A dashboard ornament of at most 60 g is held by a neodymium magnet that stays on the dashboard. The ornament needs a counterpart in its foot.

- Magnet: 18 mm across, 1 mm thick, magnetised through its thickness; it touches the counterpart directly.
- Foot: plastic, flat, 24.7 mm across. A recess up to 22 mm wide and 2 mm deep is possible, and must also take the magnet's 1 mm. An elastic transfer adhesive, 0.1 mm thick, holds the counterpart to the recess's floor.
- The ornament must stay put to 3 g sideways, which is 1.8 N. Friction on the magnet's face is about 0.3, so the pull must be at least 6 N.
- A hand must still lift it off with 15 N or less, and turn it on the spot.
- Damp and salty air in winter, 60 °C and sun in summer.
- 20,000 a year.

A second magnet would pull harder, but costs more and must be fitted the right way round. Plain low-carbon steel is enough if it is wide enough.

A thin magnet pulls mostly at its rim, where the field turns back to the other face. The disc is therefore 20 mm across, 1 mm wider than the magnet all round, so that it catches this field. I estimate a pull of 9 N, between the 6 N needed and the 15 N allowed; this is to be tested.

At 0.6 mm thick it weighs π/4 × 20² × 0.6 × 0.00785 = 1.5 g, and with the adhesive and the magnet takes 1.7 mm of the 2 mm depth. It is blanked from DC01 strip, tumbled to take off the burr, and nickel-plated against rust and wear from turning.

The model, in OpenSCAD:

```openscad
// Mounting disc.

$fn = 96;

disc_d = 20;  // steel; wider than the magnet, whose pull comes from its rim
disc_t = 0.6;

cylinder(d = disc_d, h = disc_t);
```
